- Ties the lower edge of a thin plastic side cover to a robot's steel floor plate.
- Datum: the axis of a 4.5 mm hole in the floor plate, on its top face. The hole is countersunk below for an M4 screw, turned from underneath.
- The plate is 4 mm thick and ends 15.5 mm outboard of the hole.
- The cover has a flat seat 35.5 mm outboard, 35 mm long and from 26 to 78 mm up.
- Below the seat the cover's inner skin slants inward, from 24 mm up at 35 mm outboard to 8 mm up at 24.5 mm.
- Load: a 100 N knock on the cover, shared by two of these, so 50 N in or out at the seat.
- Four to a robot, 600 a year.

A plain right angle would run into the cover's slanting skin. I therefore bend the strip twice: a foot on the floor plate, a sloping web that clears the slanting skin by at least 3 mm, and an upright leg from 30 to 75 mm that lies in the cover's seat. The leg is bonded there, so no screw shows outside.

The foot ends 13 mm outboard, inside the plate's edge, and carries an M4 clinch nut in a 5.4 mm hole, since nobody can hold a nut behind the cover. The piece is 30 mm wide and fits the 35 mm seat with some room for glue and placing. 50 N at the middle of the leg makes 2.6 N m at the nut's hole, where 24.6 mm of width is left. In 2 mm sheet that is about 160 MPa against a yield of 193. One blank, laser cut, serves all four places.

The part in CadQuery (millimetres):

```python
"""Pod bracket. Its upright leg is bonded to the pod's face."""

import math
import cadquery as cq

HALF_WIDTH = 220
WALL = 3  # vacuum-formed ABS covers
POD_PAD = 0.5  # depth of the bonding pads inside
BRACKET_T = 2
BRACKET_W = 30
POD_SCREW_Y = 182
CLINCH = {3: (4.2, 6.3, 1.5), 4: (5.4, 7.9, 2), 5: (6.4, 8.7, 2), 6: (8.7, 11, 4)}  # self-clinching nuts: hole, body, height

out = HALF_WIDTH - WALL + POD_PAD - POD_SCREW_Y
slope = math.atan2(30, out - 13)

# Inside corners of the two bends, in (y, z)
low = (13 - BRACKET_T * math.tan(slope / 2), BRACKET_T)
high = (out - BRACKET_T, 30 + BRACKET_T * math.tan((math.pi / 2 - slope) / 2))

near = cq.selectors.NearestToPointSelector
outer_bends = near((0, 13, 0)) + near((0, out, 30))
inner_bends = near((0, *low)) + near((0, *high))

bracket = (
    cq.Workplane("YZ")
    .polyline([(-9, 0), (13, 0), (out, 30), (out, 75), (out - BRACKET_T, 75), high, low, (-9, BRACKET_T)])
    .close()
    .extrude(BRACKET_W / 2, both=True)
    .edges("|X").edges(outer_bends).fillet(2 * BRACKET_T)
    .edges("|X").edges(inner_bends).fillet(BRACKET_T)
    .cut(cq.Workplane("XY").circle(CLINCH[4][0] / 2).extrude(BRACKET_T))
)

result = bracket
```
